Small blocks under the foot of a sliding pedestal keep it square to its bed by running on the inner flank of a T-slot, whose throat is 14 mm wide; they must not touch the outer flank. Above the slot the foot has a groove 13 mm wide and 4 mm deep, its inner wall 0.05 mm nearer the slot's middle than the flank, with an M5 thread 13 mm deep in its floor, 11 mm from the foot's edge and as little as 18 mm from the centre of a 13.5 mm bolt hole. T-nuts pass 8 mm below the ways, a 200 N push at the foot's front end loads one block sideways with about 600 N, and oily, dusty workshops take 800 blocks a year.

Only one flank may guide, so the width follows the groove and not the slot: 12.96 mm fits the 13 mm groove closely and leaves almost 1 mm to the outer flank. Both sides are milled from one zero, because their distance decides how squarely the foot runs.

Of the 10 mm height, 4 mm sit in the groove, whose walls take the side load off the screw. The other 6 mm run in the slot and pass 2 mm above the T-nuts. Between the end chamfers, 600 N spreads over 18 × 6 mm, about 5.6 MPa, which C45 bears without hardening.

The length of 20 mm ends 1 mm inside the foot's edge and just over 1 mm from the bolt hole. A recess 10 mm across and 6 mm deep hides the 5 mm high head of an M5 screw. The 1 mm chamfers on the upright edges keep sharp corners from scraping the flank.

CAD program (build123d, mm):

```python
"""Guide key."""

from functools import cache
from build123d import *

KEY_L = 20
KEY_W = 13
KEY_H = 10
KEY_SEAT = 6
Z = Vector(0, 0, 1)
UP = (Align.CENTER, Align.CENTER, Align.MIN)
CUT = Mode.SUBTRACT


def bosses(places, along, d, length, mode=Mode.ADD):
    with Locations(*[Plane(p, z_dir=along).location for p in places]):
        Cylinder(d / 2, length, align=UP, mode=mode)


def holes(places, along, d, depth):
    bosses(places, along, d, depth, CUT)


@cache
def make_guide_key():
    """Runs on the inner flank of a T-slot's throat, and clears the outer one"""
    with BuildPart() as key:
        Box(KEY_L, KEY_W - 0.04, KEY_H, align=UP)
        chamfer(key.edges().filter_by(Axis.Z), 1)
        holes([(0, 0, 0)], Z, 5.5, KEY_H)
        holes([(0, 0, 0)], Z, 10, KEY_SEAT)
    return key.part


result = make_guide_key()
```
